- Purpose: carries the two free-running track wheels of a small robot, one at each end, and keeps them in line.
- Positions are from the middle of the axle, in mm.
- It passes through two plastic walls. Their seats are hexagon holes 8.2 across flats, from 23.6 to 29 on each side.
- It must not turn or drift sideways, and has to come out for repair.
- Each wheel runs on a shoulder screw with an M4 x 6 thread. The shoulder bears on the axle's end at ±41 and is tightened with 1 N m. The clamping force must not reach the plastic.
- Worst load: 54 N across the axle on each wheel, at ±45.7, both in the same direction.
- Surroundings: dry dust, handled at the bench.
- Ten a year.

The seats are hexagonal, so bright hexagon bar, 8 mm across flats, fits them as bought and can't turn. I choose free-cutting steel because each end needs a groove and a small tapped hole. The bar is sawn, and each end is then faced, grooved and tapped in one chucking. Zinc plating keeps off rust.

At 82 mm long, the ends stand 12 mm outside the walls. The shoulder screws tighten steel on steel there, so the plastic isn't clamped, and a spanner on the hexagon takes the torque. The M4 thread is 8 mm deep for the 6 mm screw.

Grooves 7 mm across, 0.2 mm outside each wall, take retaining clips that locate the axle and come off by hand tool. They are also where the bar is thinnest near the wall: 54 N x 16.5 mm = 890 N mm, about 26 MPa.

The end corners are turned down to 7.6 mm so that the bar enters its seats easily.

The model, in build123d:

```python
"""Idler axle. Carries both idlers in line. Each shoulder screw is tightened on its steel end, so that no plastic is clamped; z along it."""

import math
from build123d import *

PLAY = 0.3
AXLE_L, AXLE_AF, AXLE_PLAY, AXLE_END_D, AXLE_CONE = 82, 8, 0.2, 7.6, 30
TAP_D = 4
TAP_DRILL = 3.3
TAP_DEPTH = 8
DRILL_DEPTH = 10.5
DRILL_POINT = 118
TAP_MOUTH = 4.2
STUB_X = 29
CLIP_GROOVE = 7
CLIP_SLOT = 0.95
CLIP_X = STUB_X + AXLE_PLAY


def span(u0, u1, v0, v1):
    """A rectangle between two pairs of bounds, for the open sketch."""
    return Pos((u0 + u1) / 2, (v0 + v1) / 2) * Face.make_rect(abs(u1 - u0), abs(v1 - v0))


half, corner = AXLE_L / 2, AXLE_AF / math.sqrt(3)
cone = (corner + PLAY - AXLE_END_D / 2) * math.tan(math.radians(AXLE_CONE))
point = TAP_DRILL / 2 / math.tan(math.radians(DRILL_POINT / 2))
with BuildPart() as part:
    with BuildSketch():
        RegularPolygon(AXLE_AF / 2, 6, major_radius=False)
    extrude(amount=half)
    with BuildSketch(Plane.XZ):  # chamfered end, groove for the clip and tapped hole
        Polygon((AXLE_END_D / 2, half), (corner + PLAY, half - cone), (corner + PLAY, half), align=None)
        add(span(CLIP_GROOVE / 2, corner + PLAY, CLIP_X, CLIP_X + CLIP_SLOT))
        Polygon((0, half), (0, half - DRILL_DEPTH - point), (TAP_DRILL / 2, half - DRILL_DEPTH), (TAP_DRILL / 2, half - TAP_DEPTH),
                (TAP_D / 2, half - TAP_DEPTH), (TAP_D / 2, half - (TAP_MOUTH - TAP_D) / 2), (TAP_MOUTH / 2, half), align=None)
    revolve(axis=Axis.Z, mode=Mode.SUBTRACT)
    mirror(about=Plane.XY)

result = part.part
```
